- Holds one row of magnets on the shaft of a ten-pole servo motor. Two equal cores sit end to end.
- Shaft: ground to 40.035 mm; each core is 30 mm long and is pressed on.
- Magnets: ten, each 19.5 x 30 x 4 mm, flat underneath, glued on. Their crowns must lie 38 mm from the axis. A bandage over them takes the centrifugal force.
- The second row must stand 3° round from the first, to cancel cogging.
- The finished rotor is balanced by adding mass.
- Load: 15.4 Nm for each core at peak; top speed 4,000 rpm.
- Yearly need: 20,000.

Ten flats at 34 mm from the axis put the 4 mm magnets' crowns at 38 mm. Ribs 0.8 mm high between the flats place them with 0.1 mm of play on each side, and back up the glue against torque.

One stamped outline makes both cores. Ten 4 mm holes at 26 mm radius lie 1.5° off the poles. When the second core is turned over, its holes lie 1.5° off to the other side; pins through both cores then set the 3° stagger without a second die. Later the same holes take balancing putty.

The sheets are M400-50A, interlocked in the die. At 0.5 mm they are thin enough, because the rotor turns with the main field.

The bore is ground to 40 mm. In a ring without holes, a tightness of 0.035 mm gives about 60 MPa, which at a friction of 0.12 holds some 500 Nm. Only 15.4 Nm is needed, so the holes can take their share.

CAD program (OpenSCAD, mm):

```openscad
// Rotor core. Its holes for balancing putty lie half the stagger off the poles: the second core is turned over, and pins through them set it.

$fn = 96;

CORE_BORE = 40;
STACK = 60;
POLES = 10;
ROWS = 2;
STAGGER = 3;
CORE_FLAT = 34;
MAGNET_W = 19.5;
MAGNET_T = 4;
BALANCE_R = 26;
BALANCE_HOLE = 4;
ROW = STACK / ROWS;

module core_profile() {
    difference() {
        rotate(180 / POLES)
            circle(r = (CORE_FLAT + 0.8) / cos(180 / POLES), $fn = POLES);

        // magnet seats between locating ribs
        for (i = [0 : POLES - 1])
            rotate(i * 360 / POLES)
                translate([CORE_FLAT, -(MAGNET_W + 0.2) / 2])
                    square([MAGNET_T, MAGNET_W + 0.2]);

        for (i = [0 : POLES - 1])
            rotate(STAGGER / 2 + i * 360 / POLES)
                translate([BALANCE_R, 0])
                    circle(d = BALANCE_HOLE);

        circle(d = CORE_BORE);
    }
}

linear_extrude(height = ROW)
    core_profile();
```
